- Feeds oil to a shaft bearing inside a milling head, from a brass distributor to a drilled way in an iron shelf.
- Datum: floor of the distributor's socket, x toward the operator, z up. That socket is 5.1 mm wide, 6 deep, and opens upward.
- The shelf's socket, also 5.1 mm, has its mouth at (-73, -14, 94). It runs inward toward -y, rising 24°, and is 48 deep.
- A gear of 222 mm diameter turns about an upright axis at x = -106, y = -114, between z = 45 and 77. Keep at least 3 mm away.
- Stay within 190 mm of the horizontal axis through y = -114, z = -52, parallel to x.
- Its share of 1 l/min at 1 bar; hot oil, some vibration.
- 60 a year.

The tube must get round the gear and enter the shelf at a slope. It rises 33 mm from the distributor, crosses 73 mm in -x, climbs again past the gear and turns 66° into the shelf. Where it passes the teeth it clears them by about 5 mm.

Copper, 5 mm outside with a 1 mm wall, fits both sockets and leaves a 3 mm bore. It bends cold without cracking and solders to the brass. All three bends have a 15 mm radius, so one former makes them.

Straight ends matter: 18 mm at the start covers the 6 mm socket, and about 10 mm at the far end lets 5 mm enter the shelf. That end stays loose, and slides in along its own slope as the distributor is brought into place.

The part in OpenSCAD (millimetres):

```openscad
// Bearing oil tube.

$fn = 96;

LEAD_IN = 1;  // the tube enters the shelf by so much less than TUBE_SOCKET
RECESS_X = 32;
UPPER_SHELF_W = 200;
OIL_RISER_Y = 114;
OIL_BLOCK_Z = [0, 58];
OIL_GALLERY_X = RECESS_X - 6;
TUBE_D = 5;
TUBE_WALL = 1;
TUBE_BEND = 15;
TUBE_SOCKET = 6;
SHELF_WAY_X = -47;
SHELF_WAY_Z = 146;
SHELF_WAY_RISE = 24;
BEARING_TUBE_Z = 85;  // where the tube crosses to the shelf, counted from the axis 52 mm below the socket's floor
eps = 0.01;

BEARING_SOCKET = [OIL_GALLERY_X, OIL_RISER_Y, OIL_BLOCK_Z[1] - TUBE_SOCKET];

// A point on the axis of the way in the upper shelf, seen from the socket.
function shelf_way(along) =
    [SHELF_WAY_X, UPPER_SHELF_W / 2 + along * cos(SHELF_WAY_RISE), SHELF_WAY_Z - along * sin(SHELF_WAY_RISE)]
    - BEARING_SOCKET;

// From its socket round the spur gear, and into the way in the upper shelf.
reach = (OIL_RISER_Y - UPPER_SHELF_W / 2) / cos(SHELF_WAY_RISE);
knee = shelf_way(reach);
end = shelf_way(LEAD_IN - TUBE_SOCKET);
level = BEARING_TUBE_Z - BEARING_SOCKET[2];

knee_turn = 90 - SHELF_WAY_RISE;
knee_trim = TUBE_BEND * tan(knee_turn / 2);  // from the knee to where its bend starts

// Starts at the origin along +z and turns towards -x.
module bend(d, turn) {
    translate([-TUBE_BEND, 0, 0])
        rotate([90, 0, 0])
            rotate_extrude(angle = turn)
                translate([TUBE_BEND, 0])
                    circle(d = d);
}

// A round rod along the whole path, longer by over at both ends.
module rod(d, over = 0) {
    // up from the socket
    translate([0, 0, -over])
        cylinder(d = d, h = level - TUBE_BEND + over + eps);
    translate([0, 0, level - TUBE_BEND])
        bend(d, 90);

    // across to the shelf
    translate([-TUBE_BEND + eps, 0, level])
        rotate([0, -90, 0])
            cylinder(d = d, h = -knee[0] - 2 * TUBE_BEND + 2 * eps);
    translate([knee[0], 0, level + TUBE_BEND])
        rotate([0, 180, 0])
            bend(d, 90);

    // up to the knee
    translate([knee[0], 0, level + TUBE_BEND - eps])
        cylinder(d = d, h = knee[2] - knee_trim - level - TUBE_BEND + 2 * eps);
    translate([knee[0], 0, knee[2] - knee_trim])
        rotate([0, 0, 90])
            bend(d, knee_turn);

    // into the way in the shelf
    translate(end)
        rotate([-90 - SHELF_WAY_RISE, 0, 0])
            translate([0, 0, -over])
                cylinder(d = d, h = norm(knee - end) - knee_trim + over + eps);
}

difference() {
    rod(TUBE_D);
    rod(TUBE_D - 2 * TUBE_WALL, over = 1);
}
```
